The lid of a lab instrument needs a finger paddle with its latch hook. Lifting the paddle's rear edge must free the lid within 16 degrees of turn, with no more than 20 N.

Datum: the axis of the 5 mm pivot pin in the lid. A fixed steel lip, 46 mm wide and 2 mm thick, has its underside 13 mm below the axis. Its free edge is 1 mm behind the axis, and its upright 6.5 mm in front. The hook holds 130 N upward pull on the lid, must not open under it, and must snap in when the lid is pushed shut.

A return spring, 6.6 mm inside, pushes forward with 10.6 N at a point 15 mm below and 6 mm behind the axis. The lid's opening is 80 mm wide, from 11 mm in front of the axis to 17 mm behind. It lies in the floor of a finger pocket, 4 mm below the axis, which runs on to the rear and sweeps up to the lid's top. A wall inside the lid, 1.4 mm in front of the axis at 8.5 mm below it, stops the paddle when shut; ribs behind the hook stop it at 16 degrees.

It is wiped with ethanol. 1,500 a year.

Plate, hook, pivot eyes and spring seat become one moulding in PBT-GF30, which is stiff and stands the ethanol. The cavity draws toward the front, and two slides form the pivot holes.

The plate is 78 mm wide, and its rear edge is about 15 mm behind the axis. The spring acts on the same 15 mm arm, so the finger starts at about 10.6 N.

A 3 mm web runs down behind the pin to a hook 42 mm wide. The hook reaches 3 mm under the lip. Its top rises slightly to the rear, so it bears at the lip's free edge, 1 mm behind the axis, and the load turns it shut. At 16 degrees its tip has moved back far enough to clear the lip by 0.9 mm. Below, a ramp about 30 degrees from upright lets it ride over the lip on closing.

Two cheeks near the sides carry the 5.2 mm pivot holes. A short hollow stub centres the spring.

CAD program (CadQuery, mm):

```python
"""Paddle. Lifting the rear edge swings the hook back from under the steel lip.

The origin is the instrument's, not the pivot: the pivot axis runs along X at y = -51.5, z = 200. The front is toward -Y, and Z is up.
"""

import math
import cadquery as cq

RAKE = 24.5
SEAM_Y, SEAM_Z, SEAM_GAP = -62.5, 205.5, 0.5
PIVOT_Y = -51.5
PIVOT_Z = 200
PIVOT_D = 5
PADDLE_X, HOOK_X, HOOK_Z, CATCH_Z, LATCH_SPRING_Z, LATCH_SPRING_Y = 39, 21, 178.5, 187, 185, (-45.5, -27)
LIP_Y = -50.5
CATCH = 3
WEB_Y = -48.5


def tan(angle):
    return math.tan(math.radians(angle))


def seam(z, back=0):
    """The point (y, z) of the raked seam between shell and lid."""
    return SEAM_Y + (SEAM_Z - z) * tan(RAKE) + back, z


def outline(points, radii=()):
    """A polygon with the corners (index, radius) rounded."""
    s = cq.Sketch().polygon([*points, points[0]])
    for i, r in radii:
        s = s.vertices(cq.selectors.NearestToPointSelector((*points[i], 0))).fillet(r).reset()
    return s


def across(points, radii=(), half=220):
    """A side view (y, z), drawn out to both sides."""
    return cq.Workplane("YZ", origin=(-half, 0, 0)).placeSketch(outline(points, radii)).extrude(2 * half)


def drafted(x, z, size, r, y0, y1, draft=1):
    """A rounded block of this size at y0 that narrows toward y1."""
    less = abs(y1 - y0) * tan(draft)
    wide = cq.Sketch().rect(*size).vertices().fillet(r).reset()
    narrow = cq.Sketch().rect(size[0] - 2 * less, size[1] - 2 * less).vertices().fillet(r).reset()
    return (
        cq.Workplane("XZ", origin=(x, y0, z))
        .placeSketch(wide, narrow.moved(cq.Location((0, 0, y0 - y1))))
        .loft(ruled=True)
    )


def paddle_side():
    """Side view of plate, web and hook; the hook has a ramp below and a lead-in above."""
    tip, back = LIP_Y - CATCH, LATCH_SPRING_Y[0]
    return [(-60.3, 204), (-60.3, 205.7), (-50, 208.2), (-38, 210), (-36, 209.9), (-36, 207.6), (back, 206.1), (back, HOOK_Z), (WEB_Y - 0.8, HOOK_Z + 0.1),
            (tip, CATCH_Z - 1), (tip, CATCH_Z - 0.7), (tip + 0.6, CATCH_Z - 0.15), (WEB_Y, CATCH_Z - 0.1), (WEB_Y, 203.7)]


paddle = across(paddle_side(), [(1, 0.8), (2, 40), (6, 1), (12, 0.5)], PADDLE_X + 1)

cheek_side = across([(WEB_Y + 0.5, 205), (PIVOT_Y - 3.5, 205), (PIVOT_Y - 4.5, PIVOT_Z), seam(191.5, SEAM_GAP + 2.8), (WEB_Y + 0.5, 191)])
for s in (1, -1):
    cheek = drafted(s * (PADDLE_X - 1.4), PIVOT_Z, (3.6, 40), 0.3, WEB_Y + 0.5, WEB_Y - 8.5)
    paddle = paddle.union(cheek.intersect(cheek_side))
    paddle = paddle.cut(drafted(s * (HOOK_X + 20), 170, (40.5, 41), 3, -56, -44))

plan = (
    cq.Workplane("XY", origin=(0, 0, HOOK_Z - 1))
    .placeSketch(outline([(-PADDLE_X + 0.3, -62), (PADDLE_X - 0.3, -62), (PADDLE_X + 0.1, -36), (-PADDLE_X - 0.1, -36)], [(2, 2), (3, 2)]))
    .extrude(40)
)
paddle = paddle.intersect(plan)

spring_seat = (
    cq.Workplane("XY", origin=(0, LATCH_SPRING_Y[0] - 1, LATCH_SPRING_Z))
    .polyline([(1.6, 0), (3, 0), (2.7, 4), (1.8, 4)])
    .close()
    .revolve(360, (0, 0, 0), (0, 1, 0))
)
paddle = paddle.union(spring_seat)

pivot = cq.Workplane("YZ", origin=(-50, PIVOT_Y, PIVOT_Z)).circle((PIVOT_D + 0.2) / 2).extrude(100)
result = paddle.cut(pivot)
```
